A robot's head turns on an upright shaft. This part holds the shaft's two bearings on the frame and carries the collar round the neck.

- Datum: the upper face of the frame's 4 mm top plate, heights in mm. The plate has a 41.3 hole and four 4.5 holes on a 52 circle. Midway between two of these, a notch 6.4 wide runs from the large hole out to 27.2 from the axis and lets the stop pin through.
- The bearings are 25 × 37 × 7. The lower one starts at -3.5, the upper one ends at 54.5. A nut clamps their inner rings against a spacer and must not load the balls.
- The collar's floor lies on top at 54.5, with four M3 screws on a 52 circle.
- A 6 mm hardened stop pin, 24 from the axis, hangs down into a slot in the gear below and takes 290 N.
- Someone pressing on the back of the head brings 150 N down and 30 N m.
- 500 a year.

Everything here is round about one axis, so it is turned from 6061 bar like a spool: a flange at each end and a waist between.

Both flanges are 62 mm across and 10 mm thick. The lower one takes four M4 screws from under the plate and grips the stop pin in a 5.98 mm hole; the upper one takes the collar's M3 screws. A 41 mm spigot, 3.5 mm long, centres the housing in the plate.

The bearing seats are 36.99 mm, a light press on the outer rings. The lower seat is 0.1 mm deeper than the bearing needs, so the nut clamps the inner rings and spacer without squeezing the balls.

The bearings' centres are 51 mm apart, so 30 N m loads each with about 590 N. The waist, 41 mm outside and 34.5 inside, sees only 30,000 / 3,380 = 9 MPa. It could be thinner; 3.25 mm is easy to turn.

The model, in build123d:

```python
"""Neck housing."""

import math
from functools import cache
from build123d import *

def circle_of(diameter, count=4, start=45):
    """Evenly spaced points on a pitch circle."""
    return [(diameter / 2 * cos(start + 360 * k / count), diameter / 2 * sin(start + 360 * k / count)) for k in range(count)]


def sin(degrees):
    return math.sin(math.radians(degrees))


def cos(degrees):
    return math.cos(math.radians(degrees))


def tan(degrees):
    return math.tan(math.radians(degrees))


MOULDED_WALL = 2.5
SHOULDER_Z = 1143
DISH_Z = 103
PLATE_T = 4
PIN_GRIP = 0.02
TOP_Z = 1185
NECK_BEARING = (25, 28.8, 37, 7)
GRIP = 0.01  # a bearing's seat is so much smaller than its outer ring: M7
HOUSING_D, FLANGE_T, SPIGOT_D, SPIGOT_L, HOUSING_HOLES = 62, 10, 41, 3.5, circle_of(52)
NECK_Z = TOP_Z + PLATE_T
NECK_L = SHOULDER_Z + DISH_Z - MOULDED_WALL - NECK_Z
END_FLOAT = 0.1
STOP_R = 24
STOP_PIN_D = 6


def peg(point, diameter, root, tip, at=Plane.XY, draft=0):
    """A round boss or core pin from height root to height tip, where it has this diameter."""
    plane = Plane(at.from_local_coords((*point[:2], root)), at.x_dir, at.z_dir * math.copysign(1, tip - root))
    length = abs(tip - root)
    return Solid.make_cone(diameter / 2 + length * tan(draft), diameter / 2, length, plane) if draft else Solid.make_cylinder(diameter / 2, length, plane)


def drill(points, diameter, low=-1, high=10, at=Plane.XY):
    """Takes plain holes out of the piece that is being built."""
    add([peg(point, diameter, low, high, at) for point in points], mode=Mode.SUBTRACT)


def half_section(outside, inside=None):
    """The half section of a round piece about z, from (diameter, z) along its outside and along its bore, both rising."""
    inside = inside or [(0, outside[0][1]), (0, outside[-1][1])]
    return Face(Wire.make_polygon([(d / 2, 0, z) for d, z in outside + inside[::-1]]))


def housing_profile(length, bearing, waist_d):
    """A spigot, two flanges and a waist; inside, a seat at each end. The lower one is a little deep, so that the shaft's nut loads no ball."""
    seat, width = bearing[2] - GRIP, bearing[3]
    low = -SPIGOT_L + width + END_FLOAT
    outside = [(SPIGOT_D - 1, -SPIGOT_L), (SPIGOT_D, 0.5 - SPIGOT_L), (SPIGOT_D, 0), (HOUSING_D - 1, 0), (HOUSING_D, 0.5), (HOUSING_D, FLANGE_T), (waist_d, FLANGE_T),
               (waist_d, length - FLANGE_T), (HOUSING_D, length - FLANGE_T), (HOUSING_D, length - 0.5), (HOUSING_D - 1, length)]
    inside = [(seat + 0.6, -SPIGOT_L), (seat, 0.3 - SPIGOT_L), (seat, low), (seat - 2.5, low), (seat - 2.5, length - width), (seat, length - width), (seat, length - 0.3), (seat + 0.6, length)]
    return outside, inside


NECK_HOUSING = housing_profile(NECK_L, NECK_BEARING, 41)


def housing(outside, inside):
    length = outside[-1][1]
    with BuildPart() as spool:
        revolve(half_section(outside, inside), Axis.Z)
        drill(HOUSING_HOLES, 4, 0, FLANGE_T)
        drill([(-STOP_R, 0)], STOP_PIN_D - PIN_GRIP, 0, FLANGE_T)
        drill(HOUSING_HOLES, 3, length - FLANGE_T, length)
    return spool.part


@cache
def make_neck_housing():
    return housing(*NECK_HOUSING)


result = make_neck_housing()
```
